At the top of a wall printer's mast, a plate must hold the return pulley of the lift belt out from the mast, on its wall side. From the pulley's axis, with x towards the room and y up, the mast starts at x = 59; its side face has upright slots for M6 slot nuts at x = 79 and 119, and ends at y = 40. The pulley turns on an M5 screw, 20 mm from the plate's face, and a spacer block centred on (41, 20) has two M5 screws at x = 31 and 51. The block carries a cheek that holds the far end of the pulley's screw and, beyond it, a rubber buffer 50 mm from the plate's face. Should the limit switch fail, the buffer stops the 12 kg carriage from 0.8 m/s in 15 mm, with the motor still pushing it up with 500 N more than its weight. The belt pulls down with up to 960 N; a jack screw at x = 99 pushes the plate up from below to set the tension. The need is 200 a year.

Because the pulley hangs 59 mm clear of the mast, the plate works as a bracket. I make it 146 x 51 mm from 8 mm aluminium 6061, laser-cut, then drilled and tapped.

Four M6 screws, in a 40 x 24 mm pattern, clamp it to the mast's two slots. At the first pair the belt's moment is 960 x 79 = 76 N m, which gives about 27 MPa in the drilled section, plus some 25 MPa of twist. With the jack left in place to carry the direct load, each screw needs about 1000 N of friction.

The buffer takes 3.8 J from the carriage and 7.5 J from the motor, which peaks at about 1500 N upward. At 54 mm from the plate's middle that is 81 N m of twist, or 83 MPa, with 20 MPa of bending at the first pair: 145 MPa together, against the 240 MPa at which 6061-T6 yields. The jack only pushes up and can't help here, so each M6 screw needs about 1270 N of friction; tightened to 10 N m it clamps with some 9 kN, which gives 1350 N at a coefficient of 0.15. The belt's pull works against this blow, and I have left it out.

Round holes are enough for tensioning: with the screws slack, the nuts slide up the mast's slots while the jack lifts the lower edge. The top edge is at y = 28, just high enough to back the spacer block and 12 mm below the mast's end.

The three M5 threads go right through the 8 mm. The screws reach 7 mm into them, or 1.4 diameters, which holds their usual preload of 6 kN twice over.

The model, in build123d:

```python
"""Top plate."""

import math
from collections import namedtuple
from build123d import *

X, Y, Z = Vector(1, 0, 0), Vector(0, 1, 0), Vector(0, 0, 1)  # toward the room, up, from the outer face toward the pulley
CUT = Mode.SUBTRACT
PITCH = {3: 0.5, 4: 0.7, 5: 0.8, 6: 1, 8: 1.25, 10: 1.5}  # ISO 261 coarse
CLEARANCE = {3: 3.4, 4: 4.5, 5: 5.5, 6: 6.6, 8: 9}  # ISO 273 medium
COUNTERBORE = {3: 6.5, 4: 8, 5: 10, 6: 11}  # DIN 974
DRILL_POINT = 118
RUN_OUT = 3  # pitches of core hole under a blind thread
REAM_RUN_OUT = 1.5
Drilling = namedtuple("Drilling", "at way d depth screw pitch blind sunk countersink reamed", defaults=(0, 0, False, 0, 0, False))


def on(points, z):
    return [Vector(x, y, z) for x, y in points]


def grid(xs, ys):
    return [(x, y) for x in xs for y in ys]


def pair(spacing, middle=0):
    return middle - spacing / 2, middle + spacing / 2


def clear(m, points, way, depth, sunk=0):
    """Through holes for screws of size m that go in along way."""
    return [Drilling(Vector(p), way, CLEARANCE[m], depth, m, sunk=sunk) for p in points]


def tapped(m, points, way, depth, blind=False, pitch=None, countersink=0):
    return [Drilling(Vector(p), way, m, depth, m, pitch or PITCH[m], blind, countersink=countersink) for p in points]


BAR = 40  # V-slot profile: it takes slot-8 nuts, and the 45 degree mouths that the wheels run in are extruded with it
PLATE = 8
CORNER = 4
BEARING_W = 7
BEARING_RIB = 2
BEARING_PAIR = 2 * BEARING_W + BEARING_RIB
IDLER_STAND = 12
IDLER_WASHER = 4
MAST_Y = 75
LIFT = (-560, 1140)
LIFT_Y = 174
LIFT_HIGH = 2280
LIFT_OVERRUN = 32
LIFT_BUFFER = (25, 30)
CARRIAGE_Z, CARRIAGE_FOOT, CARRIAGE_TOP = 960, -73, 130
LIFT_STOPS = (CARRIAGE_Z + LIFT[0] + CARRIAGE_FOOT - LIFT_OVERRUN - LIFT_BUFFER[1], CARRIAGE_Z + LIFT[1] + CARRIAGE_TOP + LIFT_OVERRUN + LIFT_BUFFER[1])
MAST_SLOTS = pair(BAR, LIFT_Y - MAST_Y)  # from the pulleys toward the room
BRIDGE = (34, 16, IDLER_STAND + BEARING_PAIR + IDLER_WASHER)
BRIDGE_AT = (41, LIFT_STOPS[1] - LIFT_HIGH + BRIDGE[1] / 2)  # the spacer block; the carriage's upper wheel can run on beneath it
(BRIDGE_LOW, BRIDGE_TOP), BRIDGE_END = pair(BRIDGE[1], BRIDGE_AT[1]), BRIDGE_AT[0] + BRIDGE[0] / 2
TOP_NOSE = -14
TOP_LOW = -23
TOP_PLATE = ((TOP_NOSE, 132), (TOP_LOW, BRIDGE_TOP))
BRIDGE_HOLES = grid(pair(20), [0])
TOP_HOLES = [(0, 0)] + [(BRIDGE_AT[0] + x, BRIDGE_AT[1]) for x, _ in BRIDGE_HOLES]
TOP_PLATE_SCREWS = clear(6, on(grid(MAST_SLOTS, pair(24)), 0), Z, PLATE)  # slackened while the jack lifts the plate
TOP_PLATE_THREADS = tapped(5, on(TOP_HOLES, PLATE), -Z, PLATE)


def frame(origin, up=Z, x=None):
    """A place whose z points along up."""
    return Location(Plane(Vector(origin), x if x is not None else Y if abs(up.X) > 0.9 else X, up))


def block(xs, ys, zs, mode=Mode.ADD, r=0):
    """A rectangle between limits, extruded along z."""
    with BuildSketch(Plane.XY.offset(min(zs))) as outline:
        with Locations((sum(xs) / 2, sum(ys) / 2)):
            Rectangle(abs(xs[1] - xs[0]), abs(ys[1] - ys[0]))
        if r:
            fillet(outline.vertices(), r)
    extrude(outline.sketch, abs(zs[1] - zs[0]), mode=mode)


def drill(holes):
    """Cuts a table of holes; a blind thread or reamed hole has its run-out and drill point."""
    tools = []
    for h in holes:
        steps = [(COUNTERBORE[h.screw], 0), (COUNTERBORE[h.screw], h.sunk)] if h.sunk else []
        steps += [(h.countersink, 0), (h.d, (h.countersink - h.d) / 2)] if h.countersink else [(h.d, h.sunk)]
        steps += [(h.d, h.depth)]
        tip = h.depth
        if h.blind and (h.pitch or h.reamed):
            core, deep = (h.d, h.depth + REAM_RUN_OUT) if h.reamed else (h.d - h.pitch, h.depth + RUN_OUT * h.pitch)
            steps += [(core, h.depth), (core, deep)]
            tip = deep + core / 2 / math.tan(math.radians(DRILL_POINT / 2))
        section = Face(Wire.make_polygon([(d / 2, 0, z) for d, z in [(0, 0), *steps, (0, tip)]]))
        tools.append(frame(h.at, h.way) * Solid.revolve(section, 360, Axis.Z))
    add(tools, mode=CUT)


with BuildPart() as plate:
    block(*TOP_PLATE, (0, PLATE), r=CORNER)
    drill(TOP_PLATE_SCREWS + TOP_PLATE_THREADS)

result = plate.part
```
